- Lid over a mower's battery and blade motor; opens 100° about its front edge.
- Datum: the plane of the shell's rim; distances run rearward from the rim's front edge, x from the middle.
- Opening: x ±244, from 40 to 578 mm. A foam seal 8 mm wide and 4 mm thick lies round it, to be pressed by 1.5 mm.
- Two hinges: axis at 19.5 mm, 5.8 mm up; moving leaves 52 mm wide at x ±144, fixed under the lid.
- Two snap-in latches: 26 × 66 mm cut-outs at x ±205, 541 mm.
- Two gas-strut brackets underneath: M5 screws at x ±212, 365 and 392 mm.
- The battery's plug stands up to 7 mm above the rim plane.
- Warm air from a 1,200 W motor must escape.
- Rain, hosing; 300 a year, one per mower.

A flat lid lying on the seal would hit the battery's plug, so the top is raised. It stands 52 mm above the rim at a front crease and falls to 17 mm at the rear, which leaves about 16 mm over the plug. Sloping facets at the front and sides join it to the edge, and their creases stiffen a lid nearly 600 mm square.

All of it is one 1.5 mm DC01 sheet, laser-cut and bent, with the two front corner seams welded. A lip along all four sides ends 2.5 mm above the rim, and so presses the 4 mm seal by 1.5 mm. At the front it is notched 53 mm wide for each hinge leaf. At each rear corner a gap of about 6 mm stays open between the side and rear lips; the seal is not pressed there, and water can enter as it does by the vents. This misses the brief: the rear lip must run on about 6 mm at each end to meet the side lip, with its top cut to the side facet's slope, and be welded there like the front corners.

Two honeycomb vents let the warm air out. Their cells are 12.8 mm across flats with 2.2 mm webs, which keeps the top open without one large hole. Rain gets in too, so what lies below must be sealed by itself. Latch openings and strut holes are cut in the same blank.

CAD program (CadQuery, mm):

```python
"""Hood. One sheet: top with two honeycomb vents, front and side facets, and a lip along all four sides, open at the rear corners. The two front seams are welded."""

from math import acos, cos, degrees, pi, sqrt, tan
import cadquery as cq

SIDES = (1, -1)
X = cq.Vector(1, 0, 0)
CLEAR = {3: 3.4, 4: 4.5, 5: 5.5, 6: 6.6, 8: 9, 10: 11}  # ISO 273 clearance holes
SEAM = 0.2  # root gap of welded sheet seams
SKIN = 1.5
CREASE_R = 4
HOOD_FROM, HOOD_TO, HOOD_X = 24, 592, (260, 295)
HOOD_GAP, HOOD_LIP, CREASE, HOOD_END_H = 2.5, 10.5, (217, 115, 52), 17
HOOD_TOP = cq.Plane((0, *CREASE[1:]), X, X.cross(cq.Vector(0, HOOD_TO - CREASE[1], HOOD_END_H - CREASE[2])))
HOOD_FACET = cq.Plane((0, HOOD_FROM, HOOD_LIP), X, X.cross(cq.Vector(0, CREASE[1] - HOOD_FROM, CREASE[2] - HOOD_LIP)))
VENT = [(32, 80), (96, 80), (180, 152), (180, 360), (102, 422), (32, 422)]
VENT_PITCH, VENT_WEB = 15, 2.2
HINGE_X = 144
HINGE_W = 52
LATCH_AT = (205, 427)
LATCH_CUT = (26, 66)
STAY_SCREW_X, STAY_SCREWS_AT = 212, (251, 278)


def panel(corners):
    """A flat face through corners (x, y, z)."""
    return cq.Face.makeFromWires(cq.Wire.makePolygon(corners, close=True))


def edges_of(points):
    return list(zip(points, points[1:] + points[:1]))


def common_edge(first, second):
    """Where two outlines share a line: its start, direction and length, and whether they run the same way."""
    for a, b in edges_of(first):
        way = (b - a).normalized()
        for c, d in edges_of(second):
            if max((p - a).cross(way).Length for p in (c, d)) < 1e-5:
                low, high = sorted((p - a).dot(way) for p in (c, d))
                low, high = max(low, 0), min(high, (b - a).Length)
                if high - low > 0.1:
                    return a + way * low, way, high - low, (d - c).dot(way) > 0


def folded(t, r, *faces, relief=0):
    """Sheet of thickness t from the corners of its flat faces on one side, the first anticlockwise as seen from that side.
    Each further face is bent, with inner radius r, from the first one that it meets; where it meets others, an open seam is left.
    relief: how far a bend stops short of a corner where it meets another."""
    points = [list(face) for face in faces]
    flats, bends = [panel(face) for face in faces], []

    def normal(k):
        return sum((a.cross(b) for a, b in edges_of(points[k])), cq.Vector()).normalized()

    def trim(k, start, way, length, depth):
        inward = normal(k).cross(way)
        for end, out in ((start, -way), (start + way * length, way)):
            sides = [q - end for a, b in edges_of(points[k]) for p, q in ((a, b), (b, a)) if (p - end).Length < 1e-5]
            reach, deep = (4 * depth + t, depth) if sides else (t + 0.5, depth + t)
            if not sides or max(side.dot(out) for side in sides) > 1e-5:
                corner = panel([end - inward, end + out * reach - inward, end + out * reach + inward * deep, end + inward * deep])
                flats[k] = flats[k].cut(corner).clean()
        strip = panel([start - inward, start + way * length - inward, start + way * length + inward * depth, start + inward * depth])
        flats[k] = flats[k].cut(strip).clean()

    for k in range(1, len(faces)):
        met = [(j, found) for j in range(k) if (found := common_edge(points[j], points[k]))]
        if met[0][1][3]:
            points[k].reverse()
        for j, (start, way, length, _) in met:
            angle = acos(normal(j).dot(normal(k)))
            convex = normal(j).cross(normal(k)).dot(way) > 0
            setback = (r + t * convex) * tan(angle / 2) if j == met[0][0] else t * tan(angle / 2) + SEAM / 2
            trim(j, start, way, length, setback)
            trim(k, start + way * length, -way, length, setback)
            if j == met[0][0]:
                bends.append((j, k, start, way, length, setback, angle, convex))

    solids = [cq.Solid.extrudeLinear(flat.Faces()[0], normal(k) * -t) for k, flat in enumerate(flats)]
    for j, k, start, way, length, setback, angle, convex in bends:
        spans = []
        for side, line in ((j, start + normal(j).cross(way) * setback), (k, start - normal(k).cross(way) * setback)):
            corners = [v.Center() - line for v in flats[side].Vertices()]
            along = [v.dot(way) for v in corners if v.cross(way).Length < 1e-5]
            spans.append((max(min(along), 0), min(max(along), length)))
        line = start + normal(j).cross(way) * setback
        a, b = line + way * max(s[0] for s in spans), line + way * min(s[1] for s in spans)
        others = [p for bend in bends if bend[1] != k for p in (bend[2], bend[2] + bend[3] * bend[4])]
        if any((q - start).Length < 1e-5 for q in others):
            a = a + way * relief
        if any((q - start - way * length).Length < 1e-5 for q in others):
            b = b - way * relief
        centre, turn = (line - normal(j) * (r + t), way) if convex else (line + normal(j) * r, -way)
        section = panel([a, b, b - normal(j) * t, a - normal(j) * t])
        solids.append(cq.Solid.revolve(section, degrees(angle), centre, centre + turn))
    return solids[0].fuse(*solids[1:], glue=True, tol=1e-5)


def meet(a, b, plane):
    """Where the line through a and b passes a plane."""
    return a + (b - a) * ((plane.origin - a).dot(plane.zDir) / (b - a).dot(plane.zDir))


def vent_cells():
    """Honeycomb cut off at the vent's outline; scraps of cells are left solid."""
    base = cq.Workplane("XY", origin=(0, 0, -2 * SKIN))
    vent = base.polyline(VENT).close().extrude(3 * SKIN)
    cell = base.polygon(6, (VENT_PITCH - VENT_WEB) / cos(pi / 6)).extrude(3 * SKIN).rotate((0, 0, 0), (0, 0, 1), 30).val()
    places = [
        ((i + j % 2 / 2) * VENT_PITCH + VENT[0][0], VENT[0][1] + 4 + j * VENT_PITCH * sqrt(3) / 2)
        for i in range(11)
        for j in range(27)
    ]
    honeycomb = cq.Workplane("XY").pushPoints(places).eachpoint(lambda loc: cell.moved(loc))
    cells = vent.intersect(honeycomb).solids().filter(lambda s: s.Volume() > cell.Volume() / 4)
    return cq.Workplane(obj=cq.Compound.makeCompound(cells.vals()).moved(cq.Location(HOOD_TOP)))


front, rear = cq.Vector(HOOD_X[0], HOOD_FROM, HOOD_LIP), cq.Vector(HOOD_X[1], HOOD_TO, HOOD_LIP)
crease = cq.Vector(*CREASE)
facet = cq.Plane(front, normal=(rear - front).cross(crease - front))
end = meet(cq.Vector(0, HOOD_TO, HOOD_END_H), cq.Vector(1, HOOD_TO, HOOD_END_H), facet)


def other(p):
    return cq.Vector(-p.x, p.y, p.z)


def low(p):
    return cq.Vector(p.x, p.y, HOOD_GAP)


left = [[crease, front, rear, end], [front, low(front), low(rear), rear]]
stops = [-HOOD_X[0], *sorted(side * HINGE_X + way * (HINGE_W + 1) / 2 for side in SIDES for way in SIDES), HOOD_X[0]]  # the hinge leaves pass the lip
lips = [(HOOD_FACET.toWorldCoords((a, 0, 0)), HOOD_FACET.toWorldCoords((b, 0, 0))) for a, b in zip(stops[::2], stops[1::2])]
notched = [p for a, b in lips for p in (a + HOOD_FACET.yDir * 4, a, b, b + HOOD_FACET.yDir * 4)][1:-1]
faces = [[other(crease), crease, end, other(end)], [*notched, crease, other(crease)], *left, *[[other(p) for p in face] for face in left]]
faces += [[a, low(a), low(b), b] for a, b in lips + [(end, other(end))]]

fittings = (
    cq.Workplane(HOOD_TOP)
    .workplane(offset=SKIN)
    .pushPoints([(side * LATCH_AT[0], LATCH_AT[1]) for side in SIDES])
    .rect(*LATCH_CUT)
    .pushPoints([(side * STAY_SCREW_X, y) for side in SIDES for y in STAY_SCREWS_AT])
    .circle(CLEAR[5] / 2)
    .extrude(-3 * SKIN)
)
vents = vent_cells()
hood = (
    cq.Workplane(obj=folded(SKIN, CREASE_R, *faces, relief=0.6))
    .cut(fittings, clean=False)
    .cut(vents, clean=False)
    .cut(vents.mirror("YZ"), clean=False)
)

result = hood
```
